- Links two equal gears in one cheek of a robot's wrist, so that both turn the same way.
- Datum: the cheek's machined face. Both gears are module 1.5 with 30 teeth, from 3 to 17 mm above the face. Their axes are 105 mm apart, and this gear runs midway.
- It turns on a fixed stud: Ø15 from 4 to 18 mm above the face, with a Ø19 shoulder below.
- Two ball bearings, 15 × 28 × 7, fill that length. Their outer rings turn with the gear.
- Each neighbour passes up to 21 N m, in both directions. Speed up to 1,900 rpm, in grease.
- Yearly need: 1,500.

Half of 105 mm is 52.5 mm, and at module 1.5 that gives 40 teeth beside the neighbours' 30. The gear is 16 mm wide, so it covers their 14 mm with 1 mm over at each side.

Each mesh passes 21 / 0.0225 = 930 N, and on an idler between two gears in line the two forces add. The teeth are also loaded on both flanks. Hence 16MnCr5, hobbed and case-hardened.

The bore is ground 0.012 mm under 28 mm, a press fit for outer rings that turn under the load. It is 14 mm deep for the two bearings and ends at a 2 mm lip with a Ø24 hole. The lip holds the outer rings and clears the stud's Ø19 shoulder.

The part in CadQuery (millimetres):

```python
"""Idler gear. Its lip end is z = 0, 2 mm above the cheek's machined face; z points away from the cheek."""

import math
import cadquery as cq

BEARING_GRIP = 0.012  # one ring of each bearing is pressed (k5, N7)
LEAD = 0.5  # lead-in chamfer
BACKLASH = 0.02  # modules, taken off each tooth


def sin(angle):
    return math.sin(math.radians(angle))


def cos(angle):
    return math.cos(math.radians(angle))


def tan(angle):
    return math.tan(math.radians(angle))


MODULE, TEETH, WIDTH = 1.5, 40, 16


def tip_d(module, teeth):
    return module * (teeth + 2)


BEARING = {"6902": (15, 28, 7)}


def housing(bearing):
    return BEARING[bearing][1] - BEARING_GRIP


def half_tooth(module, teeth, r, backlash):
    """Half the angle of a 20 degree involute tooth at radius r."""
    def involute(angle):
        return math.degrees(tan(angle)) - angle

    base = module * teeth / 2 * cos(20)
    return (90 - math.degrees(backlash)) / teeth + involute(20) - involute(math.degrees(math.acos(min(base / r, 1))))


def cut_teeth(blank, module, teeth, width):
    """Cuts the gaps of a spur gear from z = 0 upward; a tooth stands on +x."""
    pitch_r = module * teeth / 2
    root, tip = pitch_r - 1.25 * module, pitch_r + 1.1 * module
    foot = max(pitch_r * cos(20), pitch_r - module)
    flank = []
    for r in (foot, pitch_r, tip):
        a = 180 / teeth - half_tooth(module, teeth, r, BACKLASH)
        flank.append((r * cos(a), r * sin(a)))
    other = [(x, -y) for x, y in flank]
    floor = flank[0][1] * root / foot - 0.12 * module
    gap = (
        cq.Workplane("XY")
        .moveTo(*flank[0])
        .threePointArc(flank[1], flank[2])
        .lineTo(tip + module, 0)
        .lineTo(*other[2])
        .threePointArc(other[1], other[0])
        .lineTo(root, -floor)
        .lineTo(root, floor)
        .close()
        .extrude(width)
        .val()
    )
    gaps = (
        cq.Workplane("XY")
        .polarArray(0, 180 / teeth, 360, teeth)
        .eachpoint(lambda loc: gap.moved(loc))
    )
    return blank.cut(gaps)


IDLER_LIP = 2

blank = (
    cq.Workplane("XY")
    .circle(tip_d(MODULE, TEETH) / 2)
    .circle(24 / 2)
    .extrude(WIDTH)
    .faces(">Z")
    .workplane()
    .hole(housing("6902"), WIDTH - IDLER_LIP)
    # both ends and the lip's two edges
    .edges(cq.selectors.StringSyntaxSelector("<Z or >Z") + cq.selectors.RadiusNthSelector(0))
    .chamfer(LEAD)
)

result = cut_teeth(blank, MODULE, TEETH, WIDTH)
```
